We need the frame round the display of a benchtop pH meter. It carries the clear window and hides the edges of the display and of the hole it shows through.

Take the display's centre as datum, x across and y up the sloping face.
- The frame lies in a recess of the case, 2.06 mm deep and 178.4 mm wide, whose rear wall is at y = 43.7 with 3.2 mm corners.
- In front it meets the keypad, whose edge is an arc of 1,500 mm radius, at y = -50 at the sides and -47.4 in the middle.
- The window is 136 x 76 x 1 mm with 4 mm corners, and must end flush with the case.
- The display shows 77 x 58 mm. The hole under it is 87 x 67 mm.
- A notch in the case, 12 mm long, opens the recess at the right, at y = 14. Service must be able to lever the frame out there.

Expect splashes and wiping with 70% ethanol. Quantity: 3,000 a year.

Window, keypad and case should make one level face, so the frame fills the recess: 2.06 mm thick, with a 1 mm deep pocket that brings the window flush.

It is injection moulded in ABS. Pocket, opening and outline all face one way, so the underside lies on a core that is flat but for a step under the tab, and the mould needs no slides.

The pocket is 136.4 x 76.4 mm, 0.2 mm larger than the window on each side. Its floor, 1.06 mm thick, is a broad ledge to bond the window to: 29.7 mm wide at the sides and 9.2 mm at front and rear. The opening matches the 77 x 58 mm view, so the ledge also covers the hole in the case by 5 mm at each side and 4.5 mm at front and rear.

The front edge repeats the keypad's arc with a 0.2 mm gap. On the right a tab 11 mm long stands out 1 mm into the notch, for a blade to lift. At the frame's full 2.06 mm it would lie on the notch's floor, which is level with that of the recess, and leave no gap for the blade. So the underside of the tab is raised by 0.8 mm where it stands out, which leaves it 1.26 mm thick; the small step on the core forms this, still without a slide.

The part in OpenSCAD (millimetres):

```openscad
// Bezel. The display's centre is at x = 0, y = VIEW_Y; z = 0 is the outer face, and the frame lies below it.

$fn = 96;

PLAY = 0.2;
PANEL_W = 178;
PANEL_SEAM = 137;
PANEL_REAR = 230.5;
PANEL_R = 3;
SEAM_APEX = 5;
SEAM_R = 1500;
KEY_BOARD_T = 0.8;
SPACER_T = 1;
OVERLAY_T = 0.26;
RECESS = KEY_BOARD_T + SPACER_T + OVERLAY_T;
VIEW_Y = 187;
VIEW = [77, 58];
WINDOW = [136, 76];
WINDOW_R = 4;
WINDOW_T = 1;
TAB_Y = 201;
TAB = [2, 11];
TAB_GAP = 0.8;

ARC_STEPS = 32;
eps = 0.01;

function unit(v) = v / norm(v);

// The arc that rounds corner p, between its neighbours a and b.
function arc(a, p, b, radius) =
    let (
        u = unit(a - p),
        v = unit(b - p),
        half = acos(u * v) / 2,
        centre = p + unit(u + v) * radius / sin(half),
        from = p + u * radius / tan(half) - centre,
        start = atan2(from[1], from[0]),
        sweep = sign(cross(v, u)) * (180 - 2 * half)
    )
    [for (i = [0 : ARC_STEPS])
        centre + radius * [cos(start + sweep * i / ARC_STEPS), sin(start + sweep * i / ARC_STEPS)]];

// A face through corners [x, y, radius].
module rounded(corners) {
    n = len(corners);
    xy = [for (c = corners) [c[0], c[1]]];
    polygon([for (i = [0 : n - 1])
        each arc(xy[(i + n - 1) % n], xy[i], xy[(i + 1) % n], corners[i][2])]);
}

// The right half of an outline, and its mirror image.
function both_sides(corners) = concat(
    corners,
    [for (i = [len(corners) - 1 : -1 : 0])
        if (corners[i][0] != 0) [-corners[i][0], corners[i][1], corners[i][2]]]
);

module rectangle_rounded(size, radius) {
    offset(r = radius)
        square([size[0] - 2 * radius, size[1] - 2 * radius], center = true);
}

module bezel() {
    difference() {
        translate([0, 0, -RECESS])
            linear_extrude(height = RECESS)
                difference() {
                    union() {
                        rounded(both_sides([
                            [0, PANEL_SEAM + PLAY + SEAM_APEX, SEAM_R],
                            [PANEL_W / 2, PANEL_SEAM + PLAY, 0.5],
                            [PANEL_W / 2, PANEL_REAR, PANEL_R]
                        ]));
                        translate([PANEL_W / 2, TAB_Y])
                            rectangle_rounded(TAB, 0.5);
                    }
                    translate([0, VIEW_Y])
                        rectangle_rounded(VIEW, 0.5);
                }
        translate([0, VIEW_Y, -WINDOW_T])
            linear_extrude(height = WINDOW_T + eps)
                rectangle_rounded([WINDOW[0] + 2 * PLAY, WINDOW[1] + 2 * PLAY], WINDOW_R + PLAY);
        // Room for a blade under the tab, where it stands out into the notch.
        translate([PANEL_W / 2, TAB_Y - TAB[1] / 2 - eps, -RECESS - eps])
            cube([TAB[0] / 2 + eps, TAB[1] + 2 * eps, TAB_GAP + eps]);
    }
}

bezel();
```
